- Forms one side of a blimp's gondola: the landing skid, and a guard between propeller and battery.
- Datum: the gondola's middle, with x forward, y outward, z up, in mm.
- It is screwed to two boom ends at y = 57, at (x, z) = (-37, -39) and (30, -39), with 2 mm screws.
- Floor at z = -88. The hull's soft skin lies above z = 37.
- A tilting tube crosses at (-16, -23). With its lead it sweeps a radius of 3.6. The plate is fitted from below, after the tube.
- Propeller tips pass at y = 65.5.
- Landing: 7 N upward near either end of the skid. It may slide forward over carpet edges.
- 400 a year, two per craft. The craft floats, so weight is critical.

Since the tube is already in place, the plate has to end below it. Its upper edge there lies at z = -28.5, which is 3 mm under the tube and about 2 mm under the lead at its lowest.

I cut it by laser from 1.5 mm aircraft plywood. Its outer face at y = 58.5 leaves 7 mm to the propeller tips.

The plate is about 236 mm long. Its lower edge is a strip about 3.5 mm deep, and rungs 2.4 mm wide tie it to the solid part above. Without them the strip would be one long thin beam under the 7 N. At the front the lattice turns up to z = 14, so the skid rides over an edge instead of catching it.

A slot of 45 × 10 mm takes out weight. Two 2.2 mm holes take the screws.

The part in build123d (millimetres):

```python
"""Side plate. Red guard with a lattice skid that turns up at the front.

Drawn flat from the gondola's middle: x is forward, y here is the gondola's z (up), and the thickness runs along z. Both faces are alike, so it fits either side.
"""

from build123d import *

BOOM_X, BOOM_Z = (-37, 30), -39
SIDE = 1.5
SIDE_OUTLINE = ((-125, -59, 0.5), (-102, -88, 14), (103, -83, 18), (113, 14, 10), (76, 13, 3), (72, -33, 13), (40, -31, 2), (38, -26, 2), (-47, -30, 3), (-49, -54, 4))
SIDE_FIELD = ((-106, -76, 1), (-99, -84.5, 9), (100, -79.5, 15), (109, 10.5, 7), (79, 10, 1), (71, -68, 1))
SIDE_RAIL = ((60, -67.5), (87, -66.5), (95, 12))
SIDE_RUNGS = (((-15, -90), (-15, -68)), ((53, -88), (53, -66)), ((70, -51), (108, -50)), ((72, -21), (110, -20)))
SIDE_BAR, SIDE_RAIL_R = 2.4, 11
SIDE_SLOT = (2, -43, 45, 10, 2)  # centre, length, width, slant
M2_CLEAR = 2.2


def rounded(corners):
    """Outline through corners (x, y, radius)."""
    with BuildSketch() as outline:
        Polygon(*[corner[:2] for corner in corners], align=None)
        for x, y, radius in corners:
            fillet(outline.vertices().sort_by_distance((x, y, 0))[0], radius)
    face = outline.face()
    return face if face.normal_at().Z > 0 else -face


with BuildSketch() as lattice:
    add(rounded(SIDE_FIELD))
    with BuildLine() as rail:
        FilletPolyline(*SIDE_RAIL, radius=SIDE_RAIL_R)
    trace(rail.line, SIDE_BAR, mode=Mode.SUBTRACT)
    for rung in SIDE_RUNGS:
        SlotArc(Edge.make_line(*rung), SIDE_BAR, mode=Mode.SUBTRACT)
with BuildPart() as plate:
    with BuildSketch():
        add(rounded(SIDE_OUTLINE))
        add(lattice.sketch, mode=Mode.SUBTRACT)
        with Locations(SIDE_SLOT[:2]):
            SlotOverall(*SIDE_SLOT[2:], mode=Mode.SUBTRACT)
        with Locations(*[(x, BOOM_Z) for x in BOOM_X]):
            Circle(M2_CLEAR / 2, mode=Mode.SUBTRACT)
    extrude(amount=SIDE)

result = plate.part
```
